- Two jobs in a peristaltic pump: it is the pivot of the latch, and the stop that sets how hard the tube is squeezed.
- Datum: the post's axis at the pump plate's outer face.
- Plate: 5 mm thick, with a plain 5 mm hole. The post turns 39 degrees in it and must not fall out. Behind the plate there is free room within 6 mm of the axis.
- Latch rod: M4, at right angles to the post, 8 mm above the plate. It pulls with about 80 N.
- Track: its flat stop face must rest 3.5 mm from the axis at every angle of the post. It extends from 0.6 to 25 mm above the plate, with a 6.4 mm slot round the rod. The tube loads it 16 mm above the plate, with about 26 N at this end.
- A door closes 31 mm above the plate.
- Drips of dilute acid or base; wiped with detergent.
- 1500 a year.

The stop has to keep its place while the post turns with the latch. A round post does that: at 7 mm diameter its surface is 3.5 mm from the axis at any angle. I turn it from 303 stainless, which cuts and taps cleanly, and passivate it.

- **Height:** 21 mm above the plate. The rod pulls at the middle of the track's slot, so the track rests on the post both below and above it. A post that ended at the slot would let the track tip when no tube is in.
- **Cross hole:** M4 right through, 8 mm up, so the rod has the full 7 mm of thread. The rod's pull and the track's push largely cancel within the post, and the plate feels only the tube's 26 N.
- **Spindle:** 4.96 mm in the 5 mm hole, so it turns freely with little shake.
- **Retention:** the shoulder sits on the plate. Behind it, a 4 mm groove takes a standard E-clip with 0.2 mm of end play. The clip, 9 mm across, fits the room there.

CAD program (OpenSCAD, mm):

```openscad
// Latch post. z = 0 is the plate's back face; the brief's datum, the outer face, is at z = 5.

$fn = 96;

PLATE = [68, 70, 5];
LATCH_Z = 13;
LATCH_POST_D = 7;
eps = 0.01;

module barrel(d, low, high) {
    translate([0, 0, low])
        cylinder(d = d, h = high - low);
}

// The solid within a turned profile.
module filled(side) {
    rotate_extrude()
        polygon(concat([[0, side[0][1]]], side, [[0, side[len(side) - 1][1]]]));
}

// The ring to cut away around a core of diameter d.
module groove(d, low, high) {
    difference() {
        barrel(2 * d, low, high);
        barrel(d, low - eps, high + eps);
    }
}

LATCH_POST_SIDE = [
    [2.1, -2.4],
    [2.48, -2],
    [2.48, PLATE[2]],
    [LATCH_POST_D / 2, PLATE[2]],
    [LATCH_POST_D / 2, 25.5],
    [3, 26]
];
CLIP_GROOVE = [4, -0.9, -0.1];

difference() {
    filled(LATCH_POST_SIDE);
    groove(CLIP_GROOVE[0], CLIP_GROOVE[1], CLIP_GROOVE[2]);  // DIN 6799 4
    translate([0, 0, LATCH_Z])
        rotate([0, 90, 0])
            barrel(4, -5, 5);
}
```
